Background: the hollow ram of a gantry loader needs a top that ties its two end blocks together, holds the end of a drag chain and lets the lines down inside.

Measured from the ram's axis, right and rearward positive:
- ram 120 square outside, 100 inside; a block on its left and right, flush with the top, each with two M8 threads at (±75, ±41);
- chain end: stands upright, centred at (-21.5, 24), on two M5 screws 40 in front of and behind that point;
- an 8 mm hose and a 6 mm cable with its 15 mm plug go down under the chain's middle;
- an M6 earth point beside it, where the chain's earth lead ends;
- a fixed post stands 132 to the left as the ram passes.

Load: chain and lines, a few kilograms, at 2 m/s². Hands reach it. 120 a year.

A flat plate does all of this: S235, 250 x 180 x 20 mm, laser-cut, drilled, counterbored, its edges broken on both faces, then painted. Its left edge lies 125 mm from the axis, so it passes the post with 7 mm to spare.

Four counterbored M8 screws go into the blocks and tie them across the ram's top. Eleven millimetres of plate remain under their heads.

The lines' hole is 36 mm across, right under the chain's middle, and lies wholly over the tube's 100 mm inside. It passes the 15 mm plug with room for a rubber grommet.

The chain's end stands on two M5 threads, 80 mm apart, one on each side of the hole. They and the M6 earth thread are blind, 12 mm deep, which 20 mm of steel allows. So no screw ends stick out underneath, where they could chafe the lines.

CAD program (build123d, mm):

```python
"""Cap."""

from functools import cache
from types import SimpleNamespace
from build123d import *

def grid(us, vs):
    return [(u, v) for u in us for v in vs]


def both(half, middle=0):
    return [middle - half, middle + half]


PITCH = {3: 0.5, 4: 0.7, 5: 0.8, 6: 1, 8: 1.25, 10: 1.5, 12: 1.75, 16: 2}  # ISO 261
CLEAR = {3: 3.4, 4: 4.5, 5: 5.5, 6: 6.6, 8: 9, 10: 11}  # ISO 273
COUNTERBORE = {4: (8, 4.5), 5: (9.5, 5.5), 6: (11, 6.5), 8: (15, 9), 10: (18, 11)}  # for ISO 4762: across, deep
SMALL_THREAD = 12
X_GUIDE = SimpleNamespace(w=23, h=22, length=2100, first=40, pitch=60, count=35, block_w=48, block_h=40, gap=5.5, body=58, block_l=84, holes=35, thread=6, deep=8)
Z_CHAIN = SimpleNamespace(pitch=65, radius=75, high=58, room=36, inside=50, links=19, end=85, pivot=0, closed=12)
LINK_SIDE = 8
CHAIN_LIFT = 0.5
END_EAR = 14
SEAT = 8
RAM_X, SADDLE_T = 462, 20
SADDLE_Y = -SEAT - X_GUIDE.block_h
POST_T = 3
POST_U = -204
RAM, RAM_GAP = 120, 6
RAM_Y = SADDLE_Y - SADDLE_T - RAM_GAP - RAM / 2
CAP_L = 250
CAP_W = 180
CAP_T = 20
SIDE_BLOCK = SimpleNamespace(w=100, t=30, ends=both(41), screw=30)
Z_CHAIN_Y = -110
Z_CHAIN_X = RAM_X + POST_U + POST_T + CHAIN_LIFT + Z_CHAIN.high / 2
CAP_WAY, CAP_WAY_D = (Z_CHAIN_X + 2 * Z_CHAIN.radius - RAM_X, Z_CHAIN_Y - RAM_Y), 36
CAP_EARTH = (49, 43)


def shifted(spots, by):
    return [(u + by[0], v + by[1]) for u, v in spots]


SIDE_BLOCK_SCREWS = grid(both((RAM + SIDE_BLOCK.t) / 2), SIDE_BLOCK.ends)
CAP_TAPS = shifted(grid([0], both(Z_CHAIN.inside / 2 + LINK_SIDE + END_EAR / 2)), CAP_WAY)
UP, DOWN = (Align.CENTER, Align.CENTER, Align.MIN), (Align.CENTER, Align.CENTER, Align.MAX)


def facing(way, at=0):
    """The face square to an axis, such as "-Y", that lies at that coordinate; with the place of a spot on it, given in the other two coordinates."""
    axis = "XYZ".index(way[1])
    normal = [(way[0] == "+") * 2 - 1 if k == axis else 0 for k in range(3)]
    return lambda spot: Location(Plane((*spot[:axis], at, *spot[axis:]), z_dir=normal))


def holes(face, spots, d, deep):
    with Locations(*map(face, spots)):
        Cylinder(d / 2, deep, align=DOWN, mode=Mode.SUBTRACT)


def tapped(face, spots, m, deep):
    """A blind thread, drilled three pitches deeper."""
    holes(face, spots, m, deep)
    holes(face, spots, m - PITCH[m], deep + 3 * PITCH[m])


def counterbored(face, spots, m, through, deep=None):
    holes(face, spots, CLEAR[m], through)
    holes(face, spots, COUNTERBORE[m][0], deep or COUNTERBORE[m][1])


@cache
def make_cap():
    top = facing("+Z", CAP_T)
    with BuildPart() as cap:
        Box(CAP_L, CAP_W, CAP_T, align=UP)
        counterbored(top, SIDE_BLOCK_SCREWS, 8, CAP_T)
        holes(top, [CAP_WAY], CAP_WAY_D, CAP_T)
        tapped(top, CAP_TAPS, 5, SMALL_THREAD)
        tapped(top, [CAP_EARTH], 6, SMALL_THREAD)
    return cap.part


result = make_cap()
```
